This cover closes the right side of a robot's shoulder over a wiring harness. A mirrored cover on the left hides a belt drive, and the two sides should match.

- Casting rim, as tangent arcs x, z, radius in mm (minus means hollow): (−48, 209, 12), (54, 207, 10), (135, 238, −70), (50, 345, 65), (100, 255, 160).
- Six M4 cap screws at (57.5, 207), (67.5, 272), (110.3, 340), (72.5, 401.2), (−39, 322), (−52.5, 203), heads sunk.
- A foam gasket, 2 mm high when fitted, lies on the rim. Steel sleeves of 5.5 mm take the screws' pull.
- The belt drive stands 13 mm beyond the rim at (50, 345) and 11.5 mm at (−22, 238).
- No edges that catch cables; IP67; flame-retardant.
- 1,500 a year of each hand.

I mould this in flame-retardant PC-ABS, because a domed shell with six deep screw wells comes out of one tool ready to fit. The wall is 2.5 mm.

The dome rises steeply from the rim and flattens to 24 mm high. That gives the belt drive room near the edge and leaves a rounded outside for cables to slide over. With the gasket, the inside is 23.5 mm above the rim, 10.5 mm clear of the drive at the upper axis. The lower part steps down to 17 mm, which still leaves 5 mm over the drive at the lower axis.

Each screw sits in a well that widens outward for draft, with a 3 mm floor under the head. A boss carries the floor down to the gasket. The hole grips the steel sleeve, so the screw clamps metal and the plastic doesn't creep. Three wells, at (110.3, 340), (72.5, 401.2) and (−52.5, 203), lie only 4.5 mm inside the rim. The shell's side alone would give them an outer wall of at most 0.5 mm that runs out below the top of the head. That would leave sharp slivers, and the last head would stand about 0.6 mm out of the side. So each of these three has a collar 10 mm across and 8 mm high, which passes the rim by 0.5 mm. Its wall is at least 1 mm thick below the rounded outer edge, and it ends 1 mm above the head. The mouths of all six wells also need 0.5 mm radii, or cables could catch on their edges. The model leaves these radii out, and a note on the mould drawing asks for them. The shell and its collars narrow all the way from rim to top, so the cover needs no slides.

The part in CadQuery (millimetres):

```python
"""Shoulder cover right. x and y are the brief's x and z; z points outward from the cover's underside, 2 mm off the casting's rim."""

import math
import cadquery as cq

SHOULDER_OUT, SHOULDER_UP = 50, 345
COVER_WALL = 2.5
COVER_SLEEVE = {3: 4.2, 4: 5.5}
PRESS = 0.02
CAP_HEAD = {3: 5.5, 4: 7, 5: 8.5, 6: 10, 10: 16}
SHOULDER_OUTLINE = [(-48, 209, 12), (54, 207, 10), (135, 238, -70), (SHOULDER_OUT, SHOULDER_UP, 65), (100, 255, 160)]
SHOULDER_RIDGE = [(14, 298, 3), (39.5, 297.5, 2.5), (60, 305, -17.5), (38.5, 332, 16), (51, 309.5, 40)]
SHOULDER_SKIRT = [(-90, 180, 8), (130, 180, 8), (130, 300, 8), (10, 362, -100), (-110, 290, 8)]  # lies lower than the dome
SHOULDER_SCREWS = [(57.5, 207), (67.5, 272), (110.3, 340), (72.5, 401.2), (-39, 322), (-52.5, 203)]
SHOULDER_COLLARS = [SHOULDER_SCREWS[k] for k in (2, 3, 5)]  # these wells lie 4.5 inside the rim, and would break out through the side
SHOULDER_HIGH, SHOULDER_FULL, SHOULDER_SCREW, SHOULDER_FLOOR = 24, 3.2, 4, 17


def spots(points, body):
    return cq.Workplane("XY").pushPoints(points).eachpoint(body.val())


def arcs(circles, inset=0):
    """Start, middle and end of the outline's arc on each circle."""
    normals = [math.atan2(b[1] - a[1], b[0] - a[0]) - math.acos((a[2] - b[2]) / math.dist(a[:2], b[:2])) for a, b in zip(circles, [*circles[1:], circles[0]])]
    found = []
    for k, (u, v, r) in enumerate(circles):
        sweep = (normals[k] - normals[k - 1]) % math.copysign(math.tau, r)
        turns = [normals[k - 1] + sweep * part for part in (0, 0.5, 1)]
        found.append([(u + (r - inset) * math.cos(t), v + (r - inset) * math.sin(t)) for t in turns])
    return found


def outline(height, circles, inset=0):
    bows = arcs(circles, inset)
    path = cq.Workplane("XY", origin=(0, 0, height)).moveTo(*bows[0][0])
    for bow, following in zip(bows, [*bows[1:], bows[0]]):
        path = path.threePointArc(bow[1], bow[2]).lineTo(*following[0])
    return path.wire().val()


def turned(points):
    """A body of revolution through (radius, z)."""
    return cq.Workplane("XZ").polyline(points).close().revolve(360, (0, 0), (0, 1))


def lofted(levels, ruled=False):
    """A body through levels (height, circles, inset)."""
    return cq.Workplane(obj=cq.Solid.makeLoft([outline(*level) for level in levels], ruled))


def blend(first, second, part):
    return [tuple(p + (q - p) * part for p, q in zip(a, b)) for a, b in zip(first, second)]


COVER_FLOOR = 3  # under the screw heads
COLLAR_D, COLLAR_HIGH, COLLAR_ROUND = 10, 8, 0.5  # ends 1 above the screw heads


def dome(wall=0):
    """The cover's outside, or with a wall the room under it: it rises steeply from the rim and flattens toward the ridge."""
    levels = []
    for degrees in (0, 3, 9, 18, 30, 43, 56, 68, 78, 85, 89):
        rise, run = (f(math.radians(degrees)) ** (2 / SHOULDER_FULL) for f in (math.sin, math.cos))
        part = 0.97 * (1 - run) + 0.03 * rise
        levels.append(((SHOULDER_HIGH - wall) * rise, blend(SHOULDER_OUTLINE, SHOULDER_RIDGE, part), wall * (1 - part)))
    floor = SHOULDER_FLOOR - wall
    scoop = lofted([(floor, SHOULDER_SKIRT, -0.4 * wall), (floor + 12, SHOULDER_SKIRT, -0.4 * wall - 12)], ruled=True)
    return lofted(levels).cut(scoop)


def cover_room():
    """The inside, with the screw bosses standing in it."""
    r = CAP_HEAD[SHOULDER_SCREW] / 2 + 2.2
    boss = turned([(0, -1), (r, -1), (r + 0.8, 44), (0, 44)])
    return dome(COVER_WALL).cut(spots(SHOULDER_SCREWS, boss))


def cover_wells():
    hole, r = (COVER_SLEEVE[SHOULDER_SCREW] - 4 * PRESS) / 2, CAP_HEAD[SHOULDER_SCREW] / 2 + 0.25
    well = turned([(0, 0), (hole, 0), (hole, COVER_FLOOR), (r, COVER_FLOOR), (r + 0.7, 44), (0, 44)])
    return spots(SHOULDER_SCREWS, well)


def cover_collars(points):
    """They close the wells near the rim; each narrows by 0.15 in radius for draft, and its outer edge is rounded."""
    foot, top, r = COLLAR_D / 2, COLLAR_D / 2 - 0.15, COLLAR_ROUND
    bow = r * math.sqrt(0.5)
    collar = (
        cq.Workplane("XZ")
        .lineTo(foot, 0)
        .lineTo(top, COLLAR_HIGH - r)
        .threePointArc((top - r + bow, COLLAR_HIGH - r + bow), (top - r, COLLAR_HIGH))
        .lineTo(0, COLLAR_HIGH)
        .close()
        .revolve(360, (0, 0), (0, 1))
    )
    return spots(points, collar)


result = (
    dome()
    .union(cover_collars(SHOULDER_COLLARS))
    .cut(cover_room())
    .cut(cover_wells())  # the mould drawing asks for 0.5 radii on their mouths, which aren't drawn here
)
```
